A robotic mower climbs 35% slopes on wet grass, and this tyre gives its drive wheel the grip. It sits on a glass-filled polypropylene rim 30 mm wide, 179 mm across at the inner edge and 0.6 mm less at the outer, and must roll at 200 mm diameter so that the mower stands level. It carries up to 100 N and passes on 4.5 N m at worst, which is 45 N at the ground, for years outdoors; 60,000 a year.

A separate tyre would need a bead or glue to keep it from creeping round the rim. TPE moulded over the polypropylene bonds over the whole rim, and 45 N on nearly 17,000 mm² is next to nothing.

Grip comes from lugs 4.5 mm high on a band about 6 mm thick. They stand in two rows of 24, offset by half a pitch, so one meets the ground every 13 mm and the wheel runs more evenly. Each narrows from about 10 mm at its root to 5 mm at its tip, so that it digs in and sheds grass. If a single lug takes all 45 N at its tip, its root bends with 45 × 4.5 / (15 × 10² / 6) = 0.8 MPa.

The rows meet in the middle of the tread. The mould parts there, and each half draws its own row without slides.

The model, in CadQuery:

```python
"""Tyre."""

import math
import cadquery as cq

DRAFT, RIB_DRAFT = 1.0, 0.6  # degrees
WHEEL_WIDTH = 30
WHEEL_R = 100
TREAD_R = 95.5
RIM_R = 89.5
LUGS = 24
LUG_ROOT = 10
LUG_TIP = 5


def lean(height, degrees=DRAFT):
    return height * math.tan(math.radians(degrees))


middle, fall = WHEEL_WIDTH / 2, lean(WHEEL_WIDTH / 2)
lug = (
    cq.Workplane("XY", origin=(0, 0, middle))
    .polyline([
        (TREAD_R - 1, -LUG_ROOT / 2 - 0.5),
        (WHEEL_R, -LUG_TIP / 2),
        (WHEEL_R, LUG_TIP / 2),
        (TREAD_R - 1, LUG_ROOT / 2 + 0.5),
    ])
    .close()
    .extrude(WHEEL_WIDTH - middle, taper=DRAFT)
)
upper = lug.val()
lower = lug.mirror("XY", (0, 0, middle)).val()

tyre = (
    cq.Workplane("XZ")
    .polyline([
        (RIM_R, 0),
        (TREAD_R - fall, 0),
        (TREAD_R, middle),
        (TREAD_R - fall, WHEEL_WIDTH),
        (RIM_R - lean(WHEEL_WIDTH, RIB_DRAFT), WHEEL_WIDTH),
    ])
    .close()
    .revolve(360, (0, 0, 0), (0, 1, 0))
)
tyre = tyre.union(
    cq.Workplane("XY").polarArray(0, 180 / LUGS, 360, LUGS).eachpoint(lambda loc: upper.moved(loc))
)
tyre = tyre.union(
    cq.Workplane("XY").polarArray(0, 0, 360, LUGS).eachpoint(lambda loc: lower.moved(loc))
)

result = tyre
```
